On a welding robot's arm, 24 sunk M5 screws sit in a ring round each large joint. They need a cover that keeps grinding dust and spray out of their heads, and that a fitter can take off and put back without tools.

The screws lie in the floor of a shallow groove, 166 mm across and 16 wide, their heads 0.3 mm below it. On one side the groove ends in a shoulder, 170 mm across at two of the places and 176 at the arm's foot. On the other, at some joints, a housing 174 across turns past with 1 mm of air. The cover must not creep off or rub on it.

Three places on each robot, 240 a year.

A plain rubber ring, stretched into the groove, covers all 24 heads at once and needs no fastener. I cut it from EPDM sleeve, which bears weather and water. At 240 a year a mould would gain nothing over a straight cut.

The free bore is 163 mm. On the 166 mm floor it stretches by just under 2%, enough to hold it down, and little enough to roll on by hand.

The width is the groove's own 16 mm, so the 1 mm of air to the turning housing remains. The shoulder stops the ring on one side only; toward the housing the groove is open, and the stretch alone must hold it. With rubber of about 4 MPa stiffness the ring presses on the floor with some 43 N in all, and at a friction of 0.5 that resists 21 N, against its own weight of 0.6 N.

The wall is 6 mm, from a free outside of 175 mm, and the fitted ring is about 178 mm across. It therefore stands about 4 mm above a 170 mm shoulder, where a finger can get hold of it, and about 2 mm above a 174 mm housing beside it.

The foot sets this wall. One of 4 mm would do at the 170 mm shoulders, but at the foot it would lie about 1 mm below the 176 mm shoulder and level with the housing, and couldn't be gripped. With 6 mm the ring stands about 1 mm above that shoulder and 2 mm above the housing, and a finger can get hold of it there.

The part in CadQuery (millimetres):

```python
"""Large band."""

import cadquery as cq

BAND_STRETCH = 0.02

branch_d = 170
band = 16
band_seat = branch_d - 4

# Bore before it is stretched on, outside, width. The large one is thicker, so that a finger can grip it at the foot's higher shoulder.
bore = round((1 - BAND_STRETCH) * band_seat)
d = branch_d + 5

result = cq.Workplane("XY").circle(d / 2).circle(bore / 2).extrude(band)
```
